Three planet gears drive this rotating part, which passes 36.5 N m to a belt pulley. Taking z = 0 at the lower face of its 20 x 42 x 16 mm main bearing, a seal lip runs on 20 mm at z = 18 to 25, and the pulley needs 16 h7 from z = 26 to 54 with a 5 x 5 x 20 key centred at z = 38 and an M5 end thread; the planets, 19.6 mm across and on a 12 mm radius, need z = -22.7 to -9.5, turn on ground pins of 6.010 to 6.025 mm that are fixed here, and mesh with a ring of 42.2 mm tip diameter and a 6 mm sun that ends at z = -10. A cover plate screws on at z = -22.7 with three M3 on a 33.4 mm circle midway between the planets, the belt pulls 1,911 N at z = 57.7, up to 380 N pushes down, and 5,000 a year are needed.

Shaft and planet cage are one piece of 42CrMo4, so no joint has to carry 36.5 N m together with the belt's bending. It is turned, and pockets and pin holes are milled in one set-up, which keeps the planets' spacing true. The seal's track is hardened and the journals are ground.

The cage is 41 mm across and clears the ring's tips by 0.6 mm. Three pockets of 21.5 mm leave three posts, each with room for an M3 thread. The disc above them is 7 mm thick and takes the pins 5 mm deep in 5.99 mm holes, a press fit on every grade. Small vents let the air out as the pins go in.

At the 16 mm shoulder the belt bends the shaft with 1,911 N x 31.7 mm = 61 N m, or 151 MPa, so the corner gets a 0.5 mm radius. A circlip groove above the main bearing locks the shaft to it.

CAD program (build123d, mm):

```python
"""Carrier. One piece with the output shaft; z = 0 is the main bearing's shoulder. Three posts stand between the planets."""

import math
from collections import namedtuple
from build123d import *

FIT = 0.02  # play of a spigot or slip fit, off the shaft
SEAT = 0.01  # a ground k5 journal over its bearing's bore, or a sliding one under it
EDGE, RAMP = 0.4, 0.3  # lead-in chamfer; a lower step than RAMP is all chamfer
Thread = namedtuple("Thread", "d pitch drill clear head key sink")
M3 = Thread(3, 0.5, 2.5, 3.4, 5.5, 2.5, 6)
M5 = Thread(5, 0.8, 4.2, 5.5, 8.5, 4, 10)
TAP_LEAD = 4  # pitches drilled past a blind thread
Ring = namedtuple("Ring", "bore outside width")
B3004 = Ring(20, 42, 16)
NEEDLES, SHIM = Ring(6, 10, 9), Ring(6, 12, 0.5)  # HK0609 and DIN 988
Circlip = namedtuple("Circlip", "groove slot t back lug hole gap")
SHAFT_CLIP = Circlip(19, 1.3, 1.2, 2.6, 4, 2, 3.6)  # DIN 471 20 x 1.2
KEY_W = 5
KEY_L = 20
KEY_SHAFT_DEPTH = 3
FLANGE_T = 7
MODULE = 0.4
SUN_TEETH, PLANET_TEETH, PLANETS = 12, 48, 3
ORBIT_R = MODULE * (SUN_TEETH + PLANET_TEETH) / 2
PLANET_W, PLANET_PLAY = 12, 0.2
GEAR_ROOM = PLANET_W + 2 * SHIM.width + PLANET_PLAY
HOUSING_L, RING_L, ADAPTER_L = 26, 32, 30
MAIN_DEPTH = 6  # main bearing below the flange's face
SHAFT_D, SHAFT_OUT, SHAFT_L = 16, 32, 28
END_D = SHAFT_D - FIT / 2  # 16 h7
END_THREAD, END_SINK_D = 12, 6
KEY_FROM_END, SHOULDER_R = 6, 0.5
CARRIER_SHOULDER_D, CARRIER_SHOULDER_L = 25, 2.5
CAGE_D, DISC_T = 41, 7
POST_BORE, POCKET_D, POST_CIRCLE, POST_THREAD = 22, 21.5, 33.4, 7
PIN_OVER = 0.015
PIN_D = NEEDLES.bore + PIN_OVER
PIN_DEPTH = 5
PIN_PRESS = 0.025
PIN_DRILL = 5.8
PIN_RELIEF = 1
PIN_VENT, VENT_CIRCLE = 1.5, 28  # lets the air out as a pin is pressed
CAP_H, REAR_SHIELD_T, FRAME_L = 23, 11, 83
Z_SHIELD = CAP_H
Z_FRAME = Z_SHIELD + REAR_SHIELD_T
Z_MOTOR = Z_FRAME + FRAME_L + FLANGE_T
Z_RING = Z_MOTOR + ADAPTER_L
Z_FACE = Z_RING + RING_L + HOUSING_L
Z_CARRIER = Z_FACE - MAIN_DEPTH - B3004.width
Z_GEARS = Z_CARRIER - CARRIER_SHOULDER_L - DISC_T
Z_PLATE = Z_GEARS - GEAR_ROOM
Z_KEY = Z_FACE + SHAFT_OUT - KEY_FROM_END - KEY_L / 2
UP = (Align.CENTER, Align.CENTER, Align.MIN)
DOWN = (Align.CENTER, Align.CENTER, Align.MAX)


def polar(r, angle, *z):
    return (r * math.cos(math.radians(angle)), r * math.sin(math.radians(angle)), *z)


def circle_of(d, count, start=0):
    return [polar(d / 2, start + 360 * k / count) for k in range(count)]


def stepped(z, *steps, bore=False, edge=EDGE):
    """Corners (diameter, z) of a shaft or bore that rises from z by steps (diameter, up to); each outer edge is chamfered."""
    way, corners = -1 if bore else 1, []
    for k, (d, top) in enumerate(steps):
        below, above = (way * (d - steps[n][0]) / 2 if 0 <= n < len(steps) else math.inf for n in (k - 1, k + 1))
        low, high = (0 if not d else step if step < RAMP else min(edge, step / 2, (top - z) / 3) for step in (below, above))
        corners += [(d - 2 * way * low, z), (d, z + low)] if low > 0 else [(d, z)]
        corners += [(d, top - high), (d - 2 * way * high, top)] if high > 0 else [(d, top)]
        z = top
    return [corner for k, corner in enumerate(corners) if k == 0 or math.dist(corner, corners[k - 1]) > 1e-6]


def half_section(outside, bore=None):
    """The sketch that is revolved into a turned piece."""
    inside = bore or [(0, outside[0][1]), (0, outside[-1][1])]
    with BuildSketch(Plane.XZ) as section:
        Polygon(*[(d / 2, z) for d, z in outside + inside[::-1]], align=None)
    return section.sketch


def groove_section(d0, d1, z, width):
    return half_section([(d1, z), (d1, z + width)], [(d0, z), (d0, z + width)])


def drill_depth(thread, depth):
    return depth + TAP_LEAD * thread.pitch


def tapped_hole(thread, depth):
    """A blind thread below each of the current locations."""
    Cylinder(thread.d / 2, depth, align=DOWN, mode=Mode.SUBTRACT)
    Cylinder(thread.drill / 2, drill_depth(thread, depth), align=DOWN, mode=Mode.SUBTRACT)


def under(spots, z):
    """Locations for holes that enter from below."""
    return [Location((x, y, z), (180, 0, 0)) for x, y in spots]


PLANET_SPOTS = circle_of(2 * ORBIT_R, PLANETS)
VENT_SPOTS = circle_of(VENT_CIRCLE, PLANETS)
POST_SPOTS = circle_of(POST_CIRCLE, PLANETS, 180 / PLANETS)
CARRIER_TOP, CARRIER_FLOOR, CARRIER_END = Z_FACE + SHAFT_OUT - Z_CARRIER, Z_GEARS - Z_CARRIER, Z_PLATE - Z_CARRIER
CARRIER_STEP = CARRIER_TOP - SHAFT_L
CARRIER_OUTSIDE = stepped(CARRIER_END, (CAGE_D, -CARRIER_SHOULDER_L), (CARRIER_SHOULDER_D, 0), (B3004.bore + SEAT, CARRIER_STEP), (END_D, CARRIER_TOP))
CARRIER_BORE = stepped(CARRIER_END, (POST_BORE, CARRIER_FLOOR), (0, CARRIER_TOP), bore=True)


def shaft_end(d, top, thread_depth, key_z):
    """A keyway toward +x, and a countersunk M5 in the end."""
    with Locations(Location((d / 2 - KEY_SHAFT_DEPTH, 0, key_z), (0, 90, 0))):
        Box(KEY_L - KEY_W, KEY_W, d, align=UP, mode=Mode.SUBTRACT)
        with GridLocations(KEY_L - KEY_W, 0, 2, 1):
            Cylinder(KEY_W / 2, d, align=UP, mode=Mode.SUBTRACT)
    with Locations((0, 0, top)):
        tapped_hole(M5, thread_depth)
        Cone(M5.d / 2, END_SINK_D / 2, (END_SINK_D - M5.d) / 2 / math.tan(math.radians(30)), align=DOWN, mode=Mode.SUBTRACT)


with BuildPart() as carrier:
    revolve(half_section(CARRIER_OUTSIDE, CARRIER_BORE), Axis.Z)
    fillet(min(carrier.edges().filter_by(GeomType.CIRCLE).filter_by_position(Axis.Z, CARRIER_STEP - FIT, CARRIER_STEP + FIT), key=lambda edge: edge.radius), SHOULDER_R)
    revolve(groove_section(SHAFT_CLIP.groove, CAGE_D, B3004.width, SHAFT_CLIP.slot), Axis.Z, mode=Mode.SUBTRACT)
    shaft_end(SHAFT_D, CARRIER_TOP, END_THREAD, Z_KEY - Z_CARRIER)
    with Locations(*under(PLANET_SPOTS, CARRIER_FLOOR)):
        Cylinder(POCKET_D / 2, GEAR_ROOM, align=UP, mode=Mode.SUBTRACT)
        Cylinder((PIN_D - PIN_PRESS) / 2, PIN_DEPTH, align=DOWN, mode=Mode.SUBTRACT)
        Cylinder(PIN_DRILL / 2, PIN_DEPTH + PIN_RELIEF, align=DOWN, mode=Mode.SUBTRACT)
    with Locations(*under(VENT_SPOTS, CARRIER_FLOOR)):
        Cylinder(PIN_VENT / 2, DISC_T, align=DOWN, mode=Mode.SUBTRACT)
    with Locations(*under(POST_SPOTS, CARRIER_END)):
        tapped_hole(M3, POST_THREAD)

result = carrier.part
```
